The tool head of a soldering robot is 96 wide, 122 deep and 356 mm high. One sheet already forms its front and left side. This part closes the top and the right side. Datum: right outer face, back edge, underside.

- Existing sheet: 1.5 mm steel, top edge at 354.5 mm; it returns round the front right corner and ends 100 mm from the back edge; its front corners have a 4.5 mm outer radius
- Back plate: two M3 threads in its right edge, 5 mm from the back, at heights 60 and 325 mm
- The highest component inside, an encoder, ends at 349 mm
- The head's floor is a closed block 18 mm high, 0.3 mm clear of the sheets at the front and both sides
- Two stepper motors inside must lose their heat
- Visible from the front, so the joint should not show after painting
- 150 a year

Top and right side share one edge, so a single bend makes the part. It is laser-cut from 1.5 mm DC01, the same as the sheet it meets.

The top covers the full 96 × 122 mm and rests on the front sheet's edge, with its front corners rounded to 4.5 mm to match. The side is 100 mm deep and butts against the return, so the upright seam lies on the right flank and not on the front. The two sheets are welded, the seam is ground, and they are powder coated as one. A small relief where the bend ends lets the side fold without tearing the top. It leaves a gap of 1.5 × 4.5 mm in the top's right edge, which paint would not hide, so it is filled with weld along with the seam and ground to blend into the bend.

Seven slots of 60 × 4 mm over the motors give about 17 cm² for warm air to rise out. Alone they would do little, because the gap round the floor lets air in through less than 1 cm². So the side has seven more such slots, lying level, centred 50 mm from the back edge and 12 mm apart at heights from 25 to 97 mm. They let cool air in through another 17 cm², and the lowest starts 5 mm above the floor block. The top's underside is at 354.5 mm, 5.5 mm above the encoder. Two 3.4 mm holes meet the back plate's threads.

The model, in CadQuery:

```python
"""Head cap. The top and the right side.

The right outer face lies at x = 64, the back edge at y = 82 and the underside at z = 0.
"""

import cadquery as cq

CLEAR = {3: 3.4, 4: 4.5, 5: 5.5, 6: 6.6, 12: 13}  # ISO 273 clearance holes
SHEET = 1.5


def grid(across, along):
    return [(a, b) for a in across for b in along]


def row(count, pitch, middle=0):
    return [middle + (k - (count - 1) / 2) * pitch for k in range(count)]


TOOL_Y = 330
POST_Y = 465
ARM_TOP = 53
HEAD_X = (-32, 64)
HEAD_FRONT = -40
HEAD_H = 356
HEAD_R = 3
HEAD_MID = sum(HEAD_X) / 2
HEAD_BACK, Z_PLATE_T = POST_Y - ARM_TOP - TOOL_Y, 10
Z_FACE = HEAD_BACK - Z_PLATE_T
COVER_SCREW_Z, HEAD_SEAM = (60, 325), -18  # the seam is welded and ground

COVER_SCREWS = grid((Z_FACE + Z_PLATE_T / 2,), COVER_SCREW_Z)

(left, right), top = HEAD_X, cq.Plane.XY(origin=(0, 0, HEAD_H - SHEET))
relief = right - 3 * SHEET, HEAD_SEAM - SHEET  # its gap is filled with weld and ground

top_sheet = (
    cq.Workplane(top)
    .polyline([(left, HEAD_FRONT), (right, HEAD_FRONT), (right, relief[1]), relief, (relief[0], HEAD_BACK), (left, HEAD_BACK)])
    .close()
    .extrude(SHEET)
    .edges("|Z")
    .edges("<Y")
    .fillet(HEAD_R + SHEET)
)

# The side and its fold, with an inner radius of SHEET
bend = 2 * SHEET
side_sheet = (
    cq.Workplane("XZ", origin=(0, HEAD_BACK, 0))
    .moveTo(right, 0)
    .lineTo(right, HEAD_H - bend)
    .tangentArcPoint((right - bend, HEAD_H), relative=False)
    .lineTo(relief[0], HEAD_H)
    .lineTo(relief[0], HEAD_H - SHEET)
    .lineTo(right - bend, HEAD_H - SHEET)
    .tangentArcPoint((right - SHEET, HEAD_H - bend), relative=False)
    .lineTo(right - SHEET, 0)
    .close()
    .extrude(HEAD_BACK - HEAD_SEAM)
)

top_slots = (
    cq.Workplane(top)
    .pushPoints(grid((HEAD_MID,), row(7, 12, 20)))
    .slot2D(60, 4)
    .extrude(SHEET)
)
side_slots = (
    cq.Workplane("YZ", origin=(right - SHEET, 0, 0))
    .pushPoints(grid((HEAD_BACK - 50,), row(7, 12, 61)))
    .slot2D(60, 4)
    .extrude(SHEET)
)
screw_holes = (
    cq.Workplane("YZ", origin=(right - SHEET, 0, 0))
    .pushPoints(COVER_SCREWS)
    .circle(CLEAR[3] / 2)
    .extrude(SHEET)
)

cap = (
    top_sheet.union(side_sheet)
    .cut(top_slots)  # lets the motors' heat out
    .cut(side_slots)  # lets cool air in low down
    .cut(screw_holes)
)

result = cap
```
